Each side of a carousel's clear lid needs a frame member from its rear panel to its front crossbar. Take y from the carousel's axis and z from the deck, lid shut. It rests on a tray wall 50 mm high, which slopes down between y = −160 and −176 to a ledge at 25. The side pane, in line above it, begins at z = 63, but behind y = 171.5 only at z = 84.5. The rear panel takes M3 screws at y = 182, z = 60 and 77, and the crossbar at y = −217.5 and −210, z = 34. A lid stay is screwed on at y = −62 and −38, z = 56. A latch hooks a 4 mm pin at y = −185.5, z = 31. When the lid is propped open at 30°, someone may press down with 100 N at y = −244, z = 38. 80 a year.

The worst case is the hand on the open lid. With the rail tilted, its lever to the stay's front screw is 182 × cos 30° + 18 × sin 30° = 167 mm. Between tray wall and pane there is only 13 mm of height. With 3.04 mm of 6061-T6 that gives 100 × 167 / 82.7 = 202 MPa at the screw's hole, if one rail takes everything and the panes help nothing. It holds, against about 275, but with little to spare.

All features lie in one plane, so the part is a flat laser cutting, and the same piece serves both sides. Its lower edge follows the wall's slope down to the crossbar. A lobe leaves 3 mm of metal under the latch pin, whose hole is reamed to 3.97 mm for a press fit. At the rear the rail rises to z = 84 to take both panel screws. The stay's holes are sized for clinch nuts, since 3 mm is thin for threads.

The model, in CadQuery:

```python
"""Lid rail. Lies on the tray wall, and follows its slope down to the crossbar; x runs rearward, y up."""

import cadquery as cq


def grid(xs, ys, zs):
    return [(x, y, z) for x in xs for y in ys for z in zs]


CLEARANCE = {2: 2.4, 2.5: 2.9, 3: 3.4, 4: 4.5, 5: 5.5}
CLINCH_HOLE = {3: 4.2, 6: 8.7}
TIGHT = 0.03
TRAY_REAR = 194
WALL_H = 50
LEDGE_Z = 25
SLOPE_FOOT = -176
SLOPE_TOP = -160
LID_HALF = 177.5
LID_FRONT = -222
RAIL_T = 3.04
RAIL_TOP = 63
RAIL_IN = LID_HALF - RAIL_T
GUSSET_TOP = 84
GUSSET_Y = 172
PANEL_SCREWS = grid((LID_HALF,), (182,), (60, 77))
BAR_Z = 29
BAR_H = 10
BAR_MID = BAR_Z + BAR_H / 2
BAR_SCREWS = grid((LID_HALF,), (LID_FRONT + 4.5, LID_FRONT + 12), (BAR_MID,))
STAY_HEAD_SCREWS = grid((RAIL_IN,), (-62, -38), (56,))
LATCH_Z = 31
KEEPER_Y = -185.5
KEEPER_D = 4


def flat(points):
    """Points on the lid's side, as they lie on the flat piece."""
    return [(y, z) for _, y, z in points]


KEEPER = (LID_HALF, KEEPER_Y, LATCH_Z)

lobe = LEDGE_Z + 1
rail = (
    cq.Workplane("XY")
    .polyline([
        (LID_FRONT, BAR_Z),
        (KEEPER_Y - 10, BAR_Z),
        (KEEPER_Y - 6, lobe),
        (SLOPE_FOOT - 1.5, lobe),
        (SLOPE_TOP - 2, WALL_H),
        (TRAY_REAR - 1, WALL_H),
        (TRAY_REAR - 1, GUSSET_TOP),
        (GUSSET_Y, GUSSET_TOP),
        (GUSSET_Y, RAIL_TOP),
        (LID_FRONT, RAIL_TOP),
    ])
    .close()
    .extrude(RAIL_T)
)
rail = rail.edges("|Z").edges(">X").fillet(1)
rail = (
    rail.edges("|Z")
    .edges(cq.selectors.BoxSelector((GUSSET_Y - 1, RAIL_TOP - 1, 0), (GUSSET_Y + 1, GUSSET_TOP + 1, RAIL_T)))
    .fillet(2)
)
rail = (
    rail.edges("|Z")
    .edges(cq.selectors.NearestToPointSelector((SLOPE_FOOT - 1.5, lobe, RAIL_T / 2)))
    .fillet(2)
)

for diameter, points in (
    (CLEARANCE[3], PANEL_SCREWS + BAR_SCREWS),
    (CLINCH_HOLE[3], STAY_HEAD_SCREWS),
    (KEEPER_D - TIGHT, [KEEPER]),
):
    rail = rail.faces(">Z").workplane(origin=(0, 0, 0)).pushPoints(flat(points)).hole(diameter)

result = rail
```
